- A coloured trim ring for the open inner side of a toy robot's white ABS wheel. It is there for looks and carries no load beyond its own weight and knocks.
- Datum: the tyre's inner side face; distances go outward, into the wheel.
- Rim: bore of 51.2 mm at its edge, which lies at 0.5 mm, narrowing by 0.6° a side.
- Inside the wheel, ribs start at 8 mm.
- The leg's fixed disc, 48 mm across, faces the wheel from 1 mm before the datum. The wheel turns, the disc doesn't, and they must not touch.
- Indoors, up to 330 rpm.
- Two per robot: 200,000 a year.

Nothing loads this ring, so it only has to sit straight and stay in. It is ABS, like the wheel, and is cemented in.

The section is an L. A collar, 1.1 to 1.2 mm thick, lies in the rim's bore down to 6.5 mm, which leaves 1.5 mm to the ribs. Its outside is 51.0 mm at the edge and tapers with the bore, so the gap for cement stays near 0.1 mm all the way down.

The part that shows is a flat flange, 1.2 mm thick and 2.8 mm wide, flush with the rim's edge. It runs 1.5 mm clear of the fixed disc and reaches inward to 45.4 mm, behind the disc's edge. The injection point is on that hidden strip.

The flange's inner edge has eight notches. The whole shape opens along the axle, so a simple two-part mould makes it.

The part in build123d (millimetres):

```python
"""Wheel ring."""

from build123d import *

CEMENT = 0.05
ORIGIN = (0, 0)
RIM_BORE_R = 25.6


def turned(profile, at=ORIGIN):
    """A solid of revolution about Z from (radius, z) corners; a third number rounds the corner."""
    face = Face(Wire.make_polygon([(p[0], 0, p[1]) for p in profile]))
    for p in profile:
        if len(p) > 2:
            face = face.fillet_2d(p[2], [face.vertices().sort_by_distance((p[0], 0, p[1]))[0]])
    return Pos(*at) * Solid.revolve(face, 360, Axis.Z)


def join(*features):
    add(list(features), clean=False)


def cut(*features):
    add(list(features), mode=Mode.SUBTRACT, clean=False)


def sector(r0, r1, a0, a1, z0, z1):
    face = Face(Wire.make_polygon([(r0, 0, z0), (r1, 0, z0), (r1, 0, z1), (r0, 0, z1)]))
    return Rot(0, 0, a0) * Solid.revolve(face, a1 - a0, Axis.Z)


r = RIM_BORE_R - 2 * CEMENT
with BuildPart() as ring:
    join(turned([(r - 2.8, 0.5), (r, 0.5), (r - 0.06, 6), (r - 0.3, 6.5), (r - 1.1, 6.5), (r - 1.2, 1.7), (r - 2.8, 1.7)]))
    cut(*[sector(r - 3, r - 1.4, a, a + 14, 0, 2) for a in range(0, 360, 45)])

result = ring.part
```
